A small lamp on a circuit board has to be seen at the top of an appliance's housing. This part carries its light up.

- Datum: the board's upper face; heights in mm above it.
- The lamp stands up to 1.5 high, directly below the hole in the housing.
- The hole is 3.0 across and runs from 14.4 to 18.4, where the housing's outer face lies. A boss 6 across surrounds its lower end.
- The part goes in from inside the housing, before the housing is closed. It must not come out through the top or drop onto the lamp.
- Nothing may stand proud of the outer face.
- Indoor use, no load beyond a fingertip.
- 100,000 a year.

Light has to travel about 16 mm with little loss, so the part is a straight rod of clear polystyrene, injection moulded.

It is 2.94 mm across in the 3.0 mm hole. It starts 2 mm above the board, which clears the 1.5 mm lamp, and ends 0.2 mm below the outer face, with a small bevel round the tip.

A collar 4.9 mm across and 1.2 mm thick stops under the boss, so the rod can't leave through the top. Glue there keeps it from dropping. The collar is also where the mould parts and where the gate sits, so neither end face gets a mark. Below the collar the rod tapers to 2.66 mm to release from the mould.

The part in CadQuery (millimetres):

```python
"""Light guide.

z runs up from the housing's flat underside; the board's upper face, the brief's datum, lies at z = 35.6.
"""

import cadquery as cq

HEIGHT = 54  # the housing's underside to its outer face on top
BOARD_Z = 34
BOARD_T = 1.6
BOARD_TOP = BOARD_Z + BOARD_T
COLLAR_Z = 50
GUIDE_D = 3

r, foot = GUIDE_D / 2 - 0.03, BOARD_TOP + 2

guide = (
    cq.Workplane("XZ")
    .polyline(
        [
            (0, foot),
            (r - 0.14, foot),
            (r, COLLAR_Z - 1.2),
            (r + 1, COLLAR_Z - 1.2),
            (r + 1, COLLAR_Z),
            (r, COLLAR_Z),
            (r, HEIGHT - 1.1),
            (r - 0.3, HEIGHT - 0.2),
            (0, HEIGHT - 0.2),
        ]
    )
    .close()
    .revolve(360, (0, 0), (0, 1))
)

result = guide
```
